Needed: 735,000 sheets a year for the stator core of a six-pole servo motor, 1,500 motors with a stack 171.5 mm long.

The stack sits in an aluminium housing bored 125 JS7. The housing outgrows it by 0.0014 mm a kelvin and must still grip at 130 °C; it is fitted hot. Inside turns a rotor 71 mm across, with 0.5 mm of running gap. The field is about 0.8 T under the magnets and alternates at up to 300 Hz. A pole carries 4.0 mWb.

Nine hand-laid coils each span 60 degrees, with one coil side to a slot. Each side holds 55 mm² of copper in about 125 mm² of room, besides its insulation and a 1 mm wedge. The rotor needs as many sheets of the same steel, 65 mm across at most. The stack must be clocked as it is lowered into the housing.

At 300 Hz thin sheet is needed, so this is 0.35 mm M270-35A, stamped in a progressive die. The 72 mm bore gives the running gap, and its slug is large enough for the rotor's sheet.

Nine coils have 18 sides, hence 18 slots. The pitch at the bore is 12.6 mm, so a 6 mm tooth carries 0.8 x 12.6 / 6 = 1.7 T. The sides of each tooth are parallel, which keeps that density even and lets the slot widen outward. Slots run to a radius of 52.5 mm. The yoke behind them is 10.1 mm deep and carries half a pole's flux at 1.2 T. Slot mouths are 2.5 mm wide, for laying in the wires.

The outside is 125.25 ± 0.055 mm. It is 0.25 mm tight cold and still 0.09 mm at 130 °C. One notch, 4 mm wide and about 2 mm deep, clocks the sheets and the finished stack.

The model, in build123d:

```python
"""Stator lamination. The notch clocks the sheets as they are stacked, and the stack in the fixture that lowers it into the housing."""

from math import cos, radians, tan
from build123d import *

SHEET = 0.35
STATOR_D = 125
STATOR_FIT = 0.25
STATOR_BORE = 72
NOTCH, NOTCH_ANGLE = 4, 270
SLOTS, TOOTH_W, SLOT_MOUTH, SLOT_FROM, SLOT_TO, SLOT_CORNER = 18, 6, 2.5, 37.5, 52.5, 2.5
SLOT_PITCH = 360 / SLOTS


def slope(angle):
    return tan(radians(angle))


def slot_half_width(radius, inset=0.0):
    """Half a slot's width between parallel teeth."""
    return radius * slope(SLOT_PITCH / 2) - (TOOTH_W / 2 + inset) / cos(radians(SLOT_PITCH / 2))


def slot(start, inset=0.0, mouth_corner=0.0):
    """A slot along +x from that radius to its round-cornered bottom."""
    end = SLOT_TO - inset
    with BuildSketch() as outline:
        Polygon((start, -slot_half_width(start, inset)), (end, -slot_half_width(end, inset)),
                (end, slot_half_width(end, inset)), (start, slot_half_width(start, inset)), align=None)
        fillet(outline.vertices().group_by(Axis.X)[-1], SLOT_CORNER - inset)
        if mouth_corner:
            fillet(outline.vertices().group_by(Axis.X)[0], mouth_corner)
    return outline.sketch


with BuildPart() as lamination:
    with BuildSketch():
        Circle((STATOR_D + STATOR_FIT) / 2)
        Circle(STATOR_BORE / 2, mode=Mode.SUBTRACT)
        with PolarLocations(0, SLOTS):
            add(slot(SLOT_FROM), mode=Mode.SUBTRACT)
        with PolarLocations(STATOR_BORE / 2 + 1, SLOTS):
            Rectangle(4, SLOT_MOUTH, mode=Mode.SUBTRACT)
        with PolarLocations(STATOR_D / 2, 1, NOTCH_ANGLE):
            Rectangle(NOTCH, NOTCH, mode=Mode.SUBTRACT)
    extrude(amount=SHEET)

result = lamination.part
```
